In a toy quadcopter this gear turns a propeller shaft at up to 5,400 rpm and 6.6 mN m, in the open air, from a PA6 pinion of 11 teeth (module 0.3, 20°, shifted out by 0.3 modules) at 12.7 mm centres; the reduction should be close to 6.6. Taking z = 0 at the top of a 4 mm bronze bush on which the gear rests when the rotor stands, the pinion spans z = 0.6 to 3.4, the shaft has a knurl 2.03 mm over its crests from z = 0.5 to 3.1, and a propeller hub begins at z = 3.8, with a recess under it 4 mm wide and 0.5 mm deep. The gear lies in a dish 23 mm wide and must lift straight out; 400,000 are needed a year, each as light as is practical.

With 11 teeth on the pinion, 73 give 6.64:1. The two numbers share no factor, so every tooth meets every other and wear spreads. The gear is 22.5 mm over its tips and fits the dish.

Acetal slides well without grease and moulds accurately. The tooth force is 6.6 / 10.95 = 0.6 N, so a 2 mm face is enough. Inside the rim the web is 1.4 mm thick, and six 5 mm holes take out another 0.23 g.

The hub is 5 mm across and 3.6 mm high, for a long grip on the shaft. Its bore is 1.97 mm, so the knurl stretches it by 3%. A knit line could split there, so the hub is fed by a ring gate that fills it all round at once. The gate's stub stands in the recess under the propeller.

Below, the hub narrows to 3.8 mm, so only that small face rubs on the bush.

The model, in build123d:

```python
"""Main gear. The top of the bush, z = 0 in the brief, lies at z = 22.2 here."""

import math
from build123d import *

PLAY = 0.1
TOWER_Z1 = 22.1
BUSH_D = 4
BUSH_PROUD = 0.1
MODULE = 0.3
GEAR_TEETH = 73
THINNING, DEDENDUM = (0.025, 0.06), 1.45  # pinion, gear: 0.1 of backlash, and the mesh runs with its centres 0.1 off either way
GEAR_Z, GEAR_FACE, GEAR_WEB, GEAR_RIM_R, GEAR_HUB_D = 22.9, 2, 1.4, 9.5, 5
GEAR_HOLES, GEAR_HOLE_D, GEAR_HOLE_R = 6, 5, 6.4
KNURL_D = 2.03
GEAR_PRESS = 0.06
GEAR_HUB_Z, GEAR_HUB_TOP = TOWER_Z1 + BUSH_PROUD, 25.8
CUT = Mode.SUBTRACT


def post(d, z0, z1, draft=0):
    """A round post or hole, d across at z1, that widens by its draft toward its root at z0."""
    plane, h = Plane((0, 0, z0), z_dir=(0, 0, z1 - z0)), abs(z1 - z0)
    return Solid.make_cone(d / 2 + h * math.tan(math.radians(draft)), d / 2, h, plane) if draft else Solid.make_cylinder(d / 2, h, plane)


def turned(profile, at=0.0):
    """A solid of revolution through (radius, z) points, about the upright axis at x = at."""
    return Solid.revolve(Face(Wire.make_polygon([(at + r, 0, z) for r, z in profile])), 360, Axis((at, 0, 0), (0, 0, 1)))


def bore(d, z0, z1, lead=0.3, draft=0):
    """A hole from its mouth at z0 to z1, with a lead-in chamfer; with draft, d is its size half way."""
    way, taper = math.copysign(1, z1 - z0), abs(z1 - z0) / 2 * math.tan(math.radians(draft))
    return turned([(0, z0 - way * PLAY), (d / 2 + taper + lead + PLAY, z0 - way * PLAY), (d / 2 + taper, z0 + way * lead), (d / 2 - taper, z1), (0, z1)])


def spur_outline(teeth, thinning, shift=0.0):
    """Involute teeth of 20 degrees; one tooth points along +x."""
    pressure = math.radians(20)
    pitch, involute = MODULE * teeth / 2, lambda a: math.tan(a) - a
    base, tip, root = pitch * math.cos(pressure), pitch + MODULE * (1 + shift), pitch - MODULE * (DEDENDUM - shift)
    at_base = (MODULE * (math.pi / 2 + 2 * shift * math.tan(pressure)) - thinning) / (2 * pitch) + involute(pressure)
    half = lambda r: at_base - involute(math.acos(min(base / r, 1)))
    point = lambda r, a: Vector(r * math.cos(a), r * math.sin(a))
    radii, edges = (root, pitch + MODULE * shift * 0.5, tip), []
    for a, b in ((2 * math.pi * k / teeth, 2 * math.pi * (k + 1) / teeth) for k in range(teeth)):
        rising, falling = [point(r, a - half(r)) for r in radii], [point(r, a + half(r)) for r in reversed(radii)]
        edges += [Edge.make_three_point_arc(*rising), Edge.make_line(rising[-1], falling[0]), Edge.make_three_point_arc(*falling),
                  Edge.make_line(falling[-1], point(root, b - half(root)))]
    return Face(Wire(edges))


with BuildPart() as gear:
    with BuildSketch(Plane.XY.offset(GEAR_Z)):
        add(spur_outline(GEAR_TEETH, THINNING[1]))
    extrude(amount=GEAR_FACE)
    add(post(2 * GEAR_RIM_R, GEAR_Z, GEAR_Z + GEAR_FACE - GEAR_WEB), mode=CUT)
    add(turned([(0, GEAR_HUB_Z), (BUSH_D / 2 - 0.1, GEAR_HUB_Z), (GEAR_HUB_D / 2, GEAR_Z), (GEAR_HUB_D / 2, GEAR_HUB_TOP), (0, GEAR_HUB_TOP)]))
    with PolarLocations(GEAR_HOLE_R, GEAR_HOLES):
        add(post(GEAR_HOLE_D, GEAR_Z, GEAR_HUB_TOP), mode=CUT)
    add(bore(KNURL_D - GEAR_PRESS, GEAR_HUB_Z, GEAR_HUB_TOP), mode=CUT)

result = gear.part
```
